A 12 mm ball screw turns at up to 1,875 rpm inside a hollow rod, with about 240 mm of it unsupported when the rod is retracted. This bush sits on the free end and stops it from swinging out. The screw ends in an 8 mm journal; a clip sits 12.1 mm from the journal's shoulder. The rod's honed 34 mm bore slides over the bush at 125 mm/s, and the air in front of the bush has to get past it. In normal running there is no load, only grease mist. One per cylinder, 500 a year.

The bush should touch the rod only when the screw swings, and then without scoring the honed bore. Acetal does that with little grease and adds little mass to the overhang. It is turned and reamed in one chucking, so bore and outside are concentric.

At 33.4 mm it leaves 0.3 mm all round. The 8.1 mm bore turns freely on the journal, and 12 mm of length leaves 0.1 mm before the clip. Chamfers of 1 mm keep the outer edges from digging in.

The air needs more than the thin outer gap, which is 32 mm². Three 5 mm holes on a 22 mm circle add 59 mm². At full speed 908 mm² × 125 mm/s then passes at about 1.25 m/s.

The model, in OpenSCAD:

```openscad
// Tip bush.

$fn = 96;

// only catches the tip, whose first whirl lies at four times top speed
TIP_D = 33.4;
TIP_L = 12;
TIP_BORE = 8.1;
TIP_VENT_D = 5;
TIP_VENT_CIRCLE = 22;
TIP_VENTS = 3;

TIP_CHAMFER = 1;
BORE_CHAMFER = 0.3;

eps = 0.01;

module half_section() {
    outer = TIP_D / 2;
    inner = TIP_BORE / 2;
    polygon([
        [inner + BORE_CHAMFER, 0],
        [outer - TIP_CHAMFER, 0],
        [outer, TIP_CHAMFER],
        [outer, TIP_L - TIP_CHAMFER],
        [outer - TIP_CHAMFER, TIP_L],
        [inner + BORE_CHAMFER, TIP_L],
        [inner, TIP_L - BORE_CHAMFER],
        [inner, BORE_CHAMFER]
    ]);
}

module tip_holes() {
    for (k = [0 : TIP_VENTS - 1])
        rotate([0, 0, 90 + 360 * k / TIP_VENTS])
            translate([TIP_VENT_CIRCLE / 2, 0, -eps])
                cylinder(d = TIP_VENT_D, h = TIP_L + 2 * eps);
}

difference() {
    rotate_extrude() half_section();
    tip_holes();
}
```
